- First reduction stage of a small wheel drive, 24:1. It should also hold the wheel when the motor is off.
- Datum: the motor's front face, measured along its shaft.
- Motor shaft: 2 mm, ending at 10 mm, with a straight knurl of 2.08 mm over its crests from 3.2 to 8.5 mm. A boss round it ends at 2 mm.
- Mating gear: acetal, 24 teeth, module 0.5, right-hand, tip diameter 13 mm. Its axis crosses 9 mm from the shaft's axis, at 9.15 mm from the datum.
- Speed 9,500 rpm, both directions; thrust up to 7 N either way.
- Runs in grease in a closed case.
- Two in each product, 100,000 a year.

A 24:1 ratio with 24 teeth means a single thread. The gear's pitch diameter is 12 mm, so the 9 mm centre distance leaves 6 mm for the worm's. The lead is 1.57 mm and the lead angle 4.8 degrees; the gear cannot drive it back while friction stays above about 0.08.

The gear's tips cross the thread's outside over 3.5 mm to each side of its axis. A length of 10 mm, set 2.7 mm off the motor's face, covers that and clears the boss.

I choose free-cutting brass. It is turned, drilled and threaded from bar in one chucking, so thread and bore run true at 9,500 rpm, and it runs well against acetal.

The bore is 1.984 mm, a standard drill size. The knurl is 0.1 mm larger and bites into the brass; with retaining compound it carries torque and thrust without a screw. Between bore and thread root 1.4 mm of metal remain.

CAD program (build123d, mm):

```python
"""Worm. Z = 0 is its end toward the motor, 2.7 mm from the motor's front face; Z points away from the motor."""

import math
from build123d import *

ADD = Mode.ADD
CUT = Mode.SUBTRACT
UPRIGHT = Align.CENTER, Align.CENTER, Align.MIN
MODULE = 0.5
WORM_PITCH_D = 6
WORM_L = 10
WORM_BORE = 1.984
WORM_LEAD, WORM_D, WORM_ROOT_D = math.pi * MODULE, WORM_PITCH_D + 2 * MODULE, WORM_PITCH_D - 2.5 * MODULE
WORM_ROOT_W = 0.33


def polygon(points):
    with BuildSketch(mode=Mode.PRIVATE) as sketch:
        area = sum(a[0] * b[1] - a[1] * b[0] for a, b in zip(points, [*points[1:], points[0]]))
        Polygon(*(points if area > 0 else points[::-1]), align=None)
    return sketch.sketch


def discs(points, diameter):
    with BuildSketch(mode=Mode.PRIVATE) as sketch:
        with Locations(*points):
            Circle(diameter / 2)
    return sketch.sketch


def straight(outline, z0, z1, mode=ADD):
    for_each = [face.moved(Location((0, 0, z0))) for face in outline.faces()]
    extrude(for_each, z1 - z0, dir=(0, 0, 1), mode=mode)


def holes(points, diameter, z0, z1):
    straight(discs(points, diameter), z0, z1, CUT)


root, outside = WORM_ROOT_D / 2, WORM_D / 2 + 0.2
mouth = WORM_ROOT_W / 2 + (outside - root) * math.tan(math.radians(20))
groove = Plane.XZ * polygon([(root, -WORM_ROOT_W / 2), (outside, -mouth), (outside, mouth), (root, WORM_ROOT_W / 2)])
turn = Solid.sweep(groove.face(), Edge.make_helix(WORM_LEAD, WORM_LEAD, WORM_PITCH_D / 2), is_frenet=True)
with BuildPart() as worm:
    Cylinder(WORM_D / 2, WORM_L, align=UPRIGHT)
    chamfer(worm.edges().filter_by(GeomType.CIRCLE), 0.3)
    for k in range(-1, math.ceil(WORM_L / WORM_LEAD) + 1):
        add(turn.moved(Location((0, 0, k * WORM_LEAD))), mode=CUT)
    holes([(0, 0)], WORM_BORE, 0, WORM_L)

result = worm.part
```
